A soft rubber actuator bends because one of its faces cannot lengthen, and this part is what holds that face to its length. It lies on the floor of an open bed in the silicone body, 17 mm wide, 1.2 mm deep and 128 mm long. From the root end the bed's floor follows tangent arcs of about R121 over 19°, R29 over 52°, R66 over 36° and R251 over 5°. Liquid silicone is then poured over it, level with the bed's rims, and must cure onto the body beside it. The pour stops 2 mm short of each end of the strip, where clips hold the strip down during the cure. A coat of silicone adhesive then covers these bare ends against water, and reaches 1 mm beyond the cut edges. In use it carries a pull of up to 5 N while it bends to a radius of about 13 mm, many times over, in a body that works under water. We need 20 a year.

The strip must bond to silicone on both faces, hold 5 N and bend freely. Plastic film such as PET is strong enough, but silicone doesn't stick to it. A nonwoven of cellulose and polyester can be soaked through with silicone under vacuum, and then cures into one piece with the rubber above and below.

At 0.2 mm thick, its faces strain by only 0.1 / 13 = 0.8% at the tightest bend, and 1 mm of the bed's depth is left for the cover. It is 16 mm wide, which leaves 0.5 mm on each side where the poured silicone reaches the body. The pull gives 5 / (16 x 0.2) = 1.6 MPa.

It is laser-cut flat as a plain strip, 128 mm long, with no holes that could start a tear. It needs no forming tool: it is rolled into the bed wet and takes the curve there as the silicone cures.

The model, in CadQuery:

```python
"""Limiting paper, in its place in the body.

The belly is the face of the body in which the bed lies open, and the step is where that face ends at the root.
The origin is the belly's corner at the step: 1 mm before the bed's root end, level with its rims and 10 mm from mid-width.
X sets out from there toward the tip, and Z runs across the width. A depth is measured from the belly's face into the body.
"""

import math
import cadquery as cq

BELLY_ARCS = [(120, 19), (28, 52), (65, 36), (250, 5)]
BACK_ARCS = [(130, 21), (62, 110), (15, 25), (6, -30)]
WIDTH = 20
ROOT_DEPTH = 23
ROOT_LENGTH = 6
PAPER_THICKNESS = 0.2
PAPER_WIDTH = 16
SKIN_THICKNESS = 1
BED_DEPTH = SKIN_THICKNESS + PAPER_THICKNESS
END_COAT = 1
FAR = 40  # size of the blocks that cut the ends
MIDDLE = WIDTH / 2


def way(heading):
    return cq.Vector(math.cos(math.radians(heading)), math.sin(math.radians(heading)), 0)


def arcs_from(start, arcs):
    """Points of tangent arcs, one after the other: the start, then each arc's halfway point and end. The first sets out along X."""
    points, heading = [start], 0
    for radius, angle in arcs:
        reach = math.copysign(radius, angle)
        centre = points[-1] + way(heading + 90) * reach
        points += [centre - way(heading + 90 + turn) * reach for turn in (angle / 2, angle)]
        heading += angle
    return points


def layer_line(depth):
    """The line that runs at one depth from the step to the tip."""
    return arcs_from(cq.Vector(0, -depth, 0), [(radius + depth, angle) for radius, angle in BELLY_ARCS])


def back_line():
    return arcs_from(cq.Vector(-ROOT_LENGTH, -ROOT_DEPTH, 0), BACK_ARCS)


# where the belly ends, under the coats
BELLY_TIP, BACK_TIP = layer_line(0)[-1], back_line()[-1]
TIP_OUTWARD = (BACK_TIP - BELLY_TIP).normalized()
TIP_AHEAD = cq.Vector(0, 0, 1).cross(TIP_OUTWARD)
STEP_CUT = cq.Plane(origin=(END_COAT, 0, MIDDLE), xDir=(0, -1, 0), normal=(1, 0, 0))
TIP_CUT = cq.Plane(
    origin=(BELLY_TIP + BACK_TIP) * 0.5 + cq.Vector(0, 0, MIDDLE) - TIP_AHEAD * END_COAT,
    xDir=TIP_OUTWARD,
    normal=TIP_AHEAD,
)


def layer(inner, outer):
    """Plan of what lies between two depths, from the step to the tip."""
    there, back = layer_line(inner), layer_line(outer)[::-1]
    plan = cq.Workplane("XY", origin=(0, 0, MIDDLE)).moveTo(there[0].x, there[0].y)
    for halfway, end in zip(there[1::2], there[2::2]):
        plan = plan.threePointArc((halfway.x, halfway.y), (end.x, end.y))
    plan = plan.lineTo(back[0].x, back[0].y)
    for halfway, end in zip(back[1::2], back[2::2]):
        plan = plan.threePointArc((halfway.x, halfway.y), (end.x, end.y))
    return plan.close()


def strip(inner, outer, width):
    """A band between two depths, in the middle of the width, as long as the belly."""
    return (
        layer(inner, outer)
        .extrude(width / 2, both=True)
        .cut(cq.Workplane(STEP_CUT).rect(FAR, FAR).extrude(-FAR))
        .cut(cq.Workplane(TIP_CUT).rect(FAR, FAR).extrude(FAR))
    )


def make_limiting_paper():
    """The strip that can't stretch."""
    return strip(SKIN_THICKNESS, BED_DEPTH, PAPER_WIDTH)


result = make_limiting_paper()
```
